We are after the front half of a robot's left forearm, a hollow bulb that joins upper arm and hand. It is coloured differently from the white parts around it. Yearly need: 100,000.

Measure x along the forearm from the upper arm's end face, and z forward from the seam. The forearm is 22.9 mm long on its axis; the upper arm's face slants by 6 degrees, and the wrist's by 12 the other way. The upper arm enters as a tongue 8 × 5 mm, centred on the seam, and ends at x 10.5 in a ring, 8.6 mm outside and 5.2 mm inside. The hand's wrist is 9 × 5 mm, and behind the end wall it has a head 13 mm wide and 2 mm thick.

The rear half brings one 2.3 mm tapping screw at x 10.5. That half's seat for the boss is at z −2.55, and the screw reaches 6.4 mm past it, of which the last 1.8 mm is its point. A child can pull this half forward with 67 N, and the toy gets dropped.

One screw has to hold upper arm, hand and both halves, so I put its boss through the upper arm's ring. The boss is 5 mm across, crosses the seam to meet the rear half at z −2.55, and pins the tongue on the way. Without its point the screw has 4.6 mm of full thread in the boss. A 67 N pull on 4.6 mm of a 2.3 mm thread is about 67 / 33 = 2.0 MPa of shear in the plastic, which is easy.

The wrist needs no screw. The 1.5 mm end wall has a slot for its 9 mm neck, and the 13 mm head stays trapped behind it.

The shell is ABS with a 1.7 mm wall, moulded and then sprayed. It bulges to about 27 mm across, which leaves room inside for ring and wrist head. A rib 2.4 mm wide and 0.6 mm proud runs along its front. All openings lie on the seam, so the half draws straight forward.

CAD program (build123d, mm):

```python
"""Left bulb front."""

import functools
import math
from bisect import bisect
from collections import namedtuple
from itertools import accumulate
from build123d import *

Form = namedtuple("Form", "rows along start end", defaults=("x", None, None))
CORNER = True
DRAFT, PIN_DRAFT, SKIN_DRAFT = 0.7, 0.55, 1.5
LIMB_WALL = 1.7
GLUE = 0.05
FAR = 50
PILOT_D = 1.85
CLEAR_D = 2.5
BOSS_D = 5
WELL_D = 7.4
HEAD_BORE = 4.8
WELL_FLOOR = 1.6
PILOT_DEEP = 7.4
BULB = Form(((-4, -5.8, 6.8, 6.3, 2), (1, -9.5, 10.8, 9.5, 2), (6, -12.1, 13.4, 11.7, 2), (11, -13, 14.5, 12.5, 2), (16, -12.7, 14.1, 12.2, 2), (21, -11, 12.6, 11, 2), (28, -6.8, 9, 7.8, 2)))
step_from = lambda at, reach, angle: (at[0] + reach * math.cos(math.radians(angle)), at[1] + reach * math.sin(math.radians(angle)))
TONGUE_T = 5
ARM_TONGUE_W = 8
BULB_SCREW = 10.5
BULB_ENDS = ((0, 6), (22.9, -12))  # place and slant of its two end faces
BULB_RIB = ((4.8, 8.3), (10, 10.4), (16, 10.5), (20.6, 9))
BULB_RIB_W, BULB_RIB_H, END_WALL = 2.4, 0.6, 1.5
WRIST_W = 9
WRIST_T = 2.5


def closed(row, depth, power):
    """Rows that close the end of a form over depth: power 2 is a dome, more is squarer."""
    x, y0, y1, high, n0, n1, ridge = row
    sizes = (0.12, 0.2, 0.3, 0.4, 0.5, 0.6, 0.7, 0.8, 0.87, 0.93, 0.97, 0.99, 1)
    reach = lambda f: depth * (0.96 * (1 - (1 - f ** power) ** (1 / power)) + 0.04 * f)
    return [(x + reach(f), ridge + (y0 - ridge) * f ** (n1 / n0), ridge + (y1 - ridge) * f, high * f, n0, n1, ridge) for f in sizes]


def even(form):
    """The form's rows at even steps, on curves that pass through the given ones and never overshoot them."""
    rows = [(*r[:4], *(r[4] if isinstance(r[4], tuple) else (r[4], r[4])), r[5] if len(r) > 5 else (r[1] + r[2]) / 2) for r in form.rows]
    if form.start:
        rows = closed(rows[0], *form.start) + rows[1:]
    if form.end:
        rows = rows[:-1] + closed(rows[-1], -form.end[0], form.end[1])[::-1]
    steps = [math.hypot(b[0] - a[0], max(abs(v - u) for u, v in zip(a[1:4], b[1:4]))) for a, b in zip(rows, rows[1:])]
    rates = [[(v - u) / h for u, v in zip(a, b)] for a, b, h in zip(rows, rows[1:], steps)]
    slopes = [rates[0], *([2 * p * q / (p + q) if p * q > 0 else 0 for p, q in zip(a, b)] for a, b in zip(rates, rates[1:])), rates[-1]]
    out, count = [], min(max(round(sum(steps) / 2.4), 14), 40)
    for i in range(count):
        s, k = i * sum(steps) / (count - 1), 0
        while k < len(steps) - 1 and s > steps[k]:
            s, k = s - steps[k], k + 1
        t, h = s / steps[k], steps[k]
        out.append([(1 + 2 * t) * (1 - t) ** 2 * a + t * (1 - t) ** 2 * h * p + t * t * (3 - 2 * t) * b + t * t * (t - 1) * h * q for a, b, p, q in zip(rows[k], rows[k + 1], slopes[k], slopes[k + 1])])
    return out


def arch(x, y0, y1, high, n0, n1, ridge, slope, count=8):
    """Points over one row from parting to parting, closer where it bends; both flanks lean in by slope, the draft."""
    flanks = []
    for edge, n in ((y0, n0), (y1, n1)):
        lean = math.copysign(min(slope * high, 0.4 * abs(edge - ridge)), edge - ridge)
        turns = [(1 - math.cos(k * math.pi / 200)) * math.pi / 4 for k in range(201)]
        fine = [(ridge + (edge - ridge - lean * math.sin(t) ** (2 / n)) * abs(math.cos(t)) ** (2 / n), high * math.sin(t) ** (2 / n)) for t in turns]
        run = [0, *accumulate(map(math.dist, fine, fine[1:]))]
        run = [s / run[-1] * 0.65 + t / turns[-1] * 0.35 for s, t in zip(run, turns)]
        spots = [(bisect(run, k / count) - 1, k / count) for k in range(count)]
        flanks.append([Vector(x, *(a + (b - a) * (s - run[i]) / (run[i + 1] - run[i]) for a, b in zip(fine[i], fine[i + 1]))) for i, s in spots])
    return [*flanks[0], Vector(x, ridge, high), *flanks[1][::-1]]


@functools.cache
def net(form):
    """Points on the outside of a form, with the way inward at each, and the lean of each row at the parting."""
    rows = even(form)
    near = lambda items, k: (items[max(k - 1, 0)], items[min(k + 1, len(items) - 1)])
    leans = [math.tan(math.radians(SKIN_DRAFT)) * min(math.hypot(1, max(abs(b[1] - a[1]), abs(b[2] - a[2])) / (b[0] - a[0])), 4) for a, b in (near(rows, k) for k in range(len(rows)))]
    points = [arch(*row, lean) for row, lean in zip(rows, leans)]
    inward = []
    for k, row in enumerate(points):
        across = [Vector(0, leans[k], 1), *((b - a).normalized() * (c - b).length + (c - b).normalized() * (b - a).length for a, b, c in zip(row, row[1:], row[2:])), Vector(0, leans[k], -1)]
        inward.append([way.cross(b - a).normalized() for way, a, b in zip(across, *near(points, k))])
    return points, inward, leans


@functools.cache
def body(form, inset=0.0, side=1):
    """The half of a form on one side of its parting, as a smooth solid whose surface lies inset below the outside."""
    points, inward, leans = net(form)
    place = lambda p: Vector(p.X, p.Y, side * p.Z) if form.along == "x" else Vector(p.Y, p.X, side * p.Z)
    arches = []
    for k, (row, ways, lean) in enumerate(zip(points, inward, leans)):
        moved = [p + way * inset for p, way in zip(row, ways)]
        end_x = sum(p.X for p in moved) / len(moved)
        moved = [Vector(end_x if k in (0, len(points) - 1) else p.X, p.Y, p.Z if q.Z else 0) for p, q in zip(moved, row)]
        ends = [Vector(0, lean, 1) * moved[1].Z, Vector(0, lean, -1) * moved[-2].Z]
        arches.append(Edge.make_spline([place(p) for p in moved], [place(v) for v in ends], parameters=list(range(len(moved))), scale=False))
    skin = Shell.make_loft([Wire([a]) for a in arches]).faces()[0]
    rails, caps = ([e for e in skin.edges() if (abs((e @ 0.5).Z) < 1e-4) == flat] for flat in (True, False))
    chords = [Edge.make_line(e @ 0, e @ 1) for e in caps]
    solid = Solid(Shell([skin, Face(Wire([*rails, *chords])), *(Face(Wire([e, c])) for e, c in zip(caps, chords))]))
    return solid.fix() if solid.volume > 0 else Solid(solid.wrapped.Reversed())


def grown(points, by):
    """An outline moved outward all round."""
    turn = math.copysign(by, sum(a[0] * b[1] - a[1] * b[0] for a, b in zip(points, [*points[1:], points[0]]))) * (1 if by >= 0 else -1)
    out = []
    for a, b, c in zip([points[-1], *points], points, [*points[1:], points[0]]):
        u, v = (Vector(q[1] - p[1], p[0] - q[0]).normalized() for p, q in ((a, b), (b, c)))
        move = (u + v) * (turn / (1 + u.dot(v)))
        out.append((b[0] + move.X, b[1] + move.Y, *b[2:]))
    return out


def stroke(line, width):
    """The outline of a band along a line."""
    banks = [[], []]
    for k, p in enumerate(line):
        a, b = line[max(k - 1, 0)], line[min(k + 1, len(line) - 1)]
        u, v = (Vector(q[1] - o[1], o[0] - q[0]).normalized() for o, q in ((a, p) if k else (p, b), (p, b) if k < len(line) - 1 else (a, p)))
        for bank, way in zip(banks, (1, -1)):
            move = (u + v) * (way * width / 2 / (1 + u.dot(v)))
            bank.append((p[0] + move.X, p[1] + move.Y, *(p[2:] if 0 < k < len(line) - 1 else (CORNER,))))
    return banks[0] + banks[1][::-1]


def rounded(line, width):
    """The outline of a band with round ends."""
    band = stroke(line, width)
    tips = [step_from(end, width / 2, math.degrees(math.atan2(end[1] - near[1], end[0] - near[0]))) for near, end in (line[-2:], line[1::-1])]
    return [*band[:len(line)], tips[0], *band[len(line):], tips[1]]


def patch(points, z0=0.0, z1=FAR):
    """A prism on an outline that curves from corner to corner."""
    corners = [k for k, p in enumerate(points) if len(p) > 2]
    ring = [Vector(p[0], p[1], z0) for p in points]
    runs = [(ring * 2)[a:b + 1] for a, b in zip(corners, [*corners[1:], corners[0] + len(ring)])] if corners else []
    edges = [Edge.make_spline(run) if len(run) > 2 else Edge.make_line(*run) for run in runs] or [Edge.make_spline(ring, periodic=True)]
    return Solid.extrude(Face(Wire(edges)), (0, 0, z1 - z0))


def block(points, z0, z1, draft=DRAFT, radius=0.0):
    """A prism on a polygon at z0 that narrows toward z1 by its draft; a negative draft widens it."""
    shrink = abs(z1 - z0) * math.tan(math.radians(draft))
    wires = [Wire.make_polygon([(p[0], p[1], z) for p in grown(points, -by)]) for z, by in ((z0, 0), (z1, shrink))]
    if radius:
        wires = [w.fillet_2d(radius - by, w.vertices()) for w, by in zip(wires, (0, shrink))]
        return Solid.make_loft(wires, ruled=True)
    low, high = ([Vector(p[0], p[1], z) for p in grown(points, -by)] for z, by in ((z0, 0), (z1, shrink)))
    flanks = [Face(Wire.make_polygon([low[k - 1], low[k], high[k], high[k - 1]])) for k in range(len(low))]
    return Solid(Shell([*map(Face, wires), *flanks])).fix()


def slab(x0, x1, y0, y1, z0, z1, draft=DRAFT, radius=0.0):
    return block([(x0, y0), (x1, y0), (x1, y1), (x0, y1)], z0, z1, draft, radius)


def post(x, y, d, z0, z1, draft=DRAFT):
    """A round post of diameter d at z0 that narrows toward z1 by its draft."""
    base = Plane((x, y, z0), x_dir=(0.6, 0.8, 0), z_dir=(0, 0, z1 - z0))
    return Solid.make_cone(d / 2, d / 2 - abs(z1 - z0) * math.tan(math.radians(draft)), abs(z1 - z0), base) if draft else Solid.make_cylinder(d / 2, abs(z1 - z0), base)


def boss(x, y, z0, side, d=BOSS_D):
    return post(x, y, d, z0, side * FAR, -DRAFT)


def pilot(x, y, z0, side, deep=PILOT_DEEP):
    return post(x, y, PILOT_D, z0 - side * 0.5, z0 + side * deep, PIN_DRAFT)


def well(x, y, z0, side):
    """The bore in which a screw's head goes down to the floor of its well."""
    return boss(x, y, z0 + side * WELL_FLOOR, side, HEAD_BORE)


def well_hole(x, y, z0, side):
    return post(x, y, CLEAR_D, z0 - side * 0.5, z0 + side * (WELL_FLOOR + 0.5), 0)


BULB_FACES = [Location((at, 0), slant) for at, slant in BULB_ENDS]


def past(place, start, way, side):
    """All that lies beyond a drafted face across the X axis of a place."""
    return slab(start, start + way * 30, -30, 30, 0, side * 20, -DRAFT).moved(place)


BULB_JOINT = -TONGUE_T / 2 - GLUE


def bulb_openings(side):
    return [slab(-3, 3.5, -ARM_TONGUE_W / 2 - GLUE, ARM_TONGUE_W / 2 + GLUE, 0, side * (TONGUE_T / 2 + GLUE), 0),
            slab(-END_WALL - 1, 1, -WRIST_W / 2 - GLUE, WRIST_W / 2 + GLUE, 0, side * (WRIST_T + GLUE), 0).moved(BULB_FACES[1])]


@functools.cache
def bulb_half(side):
    ends = lambda by: [past(BULB_FACES[0], by, -1, side), past(BULB_FACES[1], -by, 1, side)]
    with BuildPart() as bulb:
        add(body(BULB, 0, side))
        add(patch(rounded(BULB_RIB, BULB_RIB_W), side * 2, side * 20) & body(BULB, -BULB_RIB_H, side))
        add(ends(0), mode=Mode.SUBTRACT)
        add(body(BULB, LIMB_WALL, side).cut(*ends(END_WALL), boss(BULB_SCREW, 0, BULB_JOINT, side, BOSS_D if side > 0 else WELL_D)), mode=Mode.SUBTRACT)
        add(bulb_openings(side), mode=Mode.SUBTRACT)
        if side > 0:
            add(post(BULB_SCREW, 0, BOSS_D, BULB_JOINT, 1, -DRAFT))
            add(pilot(BULB_SCREW, 0, BULB_JOINT, 1, 12), mode=Mode.SUBTRACT)
        else:
            add([well(BULB_SCREW, 0, BULB_JOINT, -1), well_hole(BULB_SCREW, 0, BULB_JOINT, -1)], mode=Mode.SUBTRACT)
    return bulb.part


result = bulb_half(1)
```
